A navigation scanner looks out through a gap between two covers of a robot. It stands on the chassis plate but is too short to see out well. Design what lifts it.

- Heights from the plate's top: lower cover 59 to 62 mm, with a 57 mm hole for the scanner's head; upper cover from 98.7 mm.
- Scanner: foot and case 60 x 60 mm up to 44 mm, then a round head 54 mm across up to 84 mm. It weighs 250 g.
- Its foot has four M4 threads, 9 mm deep, on a 44 mm square. The plate has matching 4.5 mm holes, and screws come from below.
- The case must stay under the lower cover and the head must not touch the upper one.
- It must stand level and not shake.
- Quantity: 300 a year.

Two contacts limit the lift: the case meets the lower cover at 15 mm, the head meets the upper one at 14.7 mm. A 12 mm plate leaves 3 mm and 2.7 mm, enough for covers that are not exact. The head then reaches 96 mm, so 34 mm of it shows above the lower cover; without the riser it would be 22 mm.

The riser is one solid piece of 12 mm aluminium plate. Its rolled faces are flat enough to keep the scanner level, so neither needs machining. It is laser-cut to 62 x 62 mm, 1 mm larger than the scanner's foot all round, with a 30 mm hole in the middle.

Four 4.5 mm holes on the 44 mm square are drilled through. The scanner's own screws pass from below the chassis plate through the riser into the scanner, so the riser needs no threads or screws of its own, and is clamped over its full face.

CAD program (build123d, mm):

```python
"""Scanner riser."""

from build123d import *

UP = (Align.CENTER, Align.CENTER, Align.MIN)
SIDES = (-1, 1)  # left, right; or rear, front
CORNERS = [(sx, sy) for sy in SIDES for sx in SIDES]
SCANNER_W = 60
SCANNER_PITCH = 44
RISER_T = 12
CLEAR = {3: 3.4, 4: 4.5, 5: 5.5, 6: 6.6, 8: 9}
SCANNER_SCREWS = [(sx * SCANNER_PITCH / 2, sy * SCANNER_PITCH / 2) for sx, sy in CORNERS]

with BuildPart() as riser:
    with BuildSketch():
        RectangleRounded(SCANNER_W + 2, SCANNER_W + 2, 6)
        Circle(15, mode=Mode.SUBTRACT)
    extrude(amount=RISER_T)
    with Locations(*SCANNER_SCREWS):
        Cylinder(CLEAR[4] / 2, RISER_T, align=UP, mode=Mode.SUBTRACT)

result = riser.part
```
